Photographers lock and free a tripod head's axes with this hand knob, two to a head and 2,000 a year, often without looking. It fits on a round brass nut, 13.98 mm across, which reaches 5.4 mm into it from its inner face; a stud and two thin nuts behind reach 10.6 mm, and come up to 0.8 mm further as the clutch wears. Fingers apply 1.5 N m. The knob's angle on the nut is chosen at assembly, so that it points down when the clutch just seats; tightening turns it about 70 degrees further. A rubber band 1.3 mm thick and 10 mm wide goes round it. With the band, it must stay within 22.5 mm of its axis.

A pointed shape shows by touch whether the axis is locked, so the knob is a teardrop: an 11.7 mm radius head and a 4.5 mm radius tip, with centres 16 mm apart. The tip reaches 20.5 mm, or 21.8 with the band. A pinch across the 32 mm length needs about 47 N for 1.5 N m.

It is milled from 6061 aluminium, 12.4 mm thick, with 0.6 mm chamfers. A blind 14 mm bore, 11.4 mm deep, clears the stud by 0.8 mm, the wear it has to allow, and leaves a closed face 1 mm thick.

An M4 set screw goes in through the tip, 3.5 mm from the inner face, and bears on the round nut at any angle. The rubber band covers its hole. At a friction of 0.15, the screw must press with about 0.7 kN to carry the torque.

The model, in OpenSCAD:

```openscad
// Release knob. Is set on its nut with the tip down when the cone seats.

$fn = 96;

RELEASE_NUT_D = 14;
RELEASE_BORE_L = 11.4;
RELEASE_SCREW_AT = 3.5;
DROP_R = 11.7;
DROP_TIP_R = 4.5;
DROP_L = 16;
DROP_T = 12.4;
KNOB_CHAMFER = 0.6;
eps = 0.01;

// Round head at the origin, tip toward -y.
module teardrop(r, tip_r, length) {
    hull() {
        circle(r);
        translate([0, -length]) circle(tip_r);
    }
}

module knob() {
    hull() {
        linear_extrude(DROP_T)
            teardrop(DROP_R - KNOB_CHAMFER, DROP_TIP_R - KNOB_CHAMFER, DROP_L);
        translate([0, 0, KNOB_CHAMFER])
            linear_extrude(DROP_T - 2 * KNOB_CHAMFER)
                teardrop(DROP_R, DROP_TIP_R, DROP_L);
    }
}

module bore() {
    translate([0, 0, -eps])
        cylinder(h = RELEASE_BORE_L + eps, d = RELEASE_NUT_D);
}

module screw_hole() {
    translate([0, 0, RELEASE_SCREW_AT])
        rotate([90, 0, 0])
            cylinder(h = DROP_L + DROP_TIP_R + 1, d = 4);
}

difference() {
    knob();
    bore();
    screw_hole();
}
```
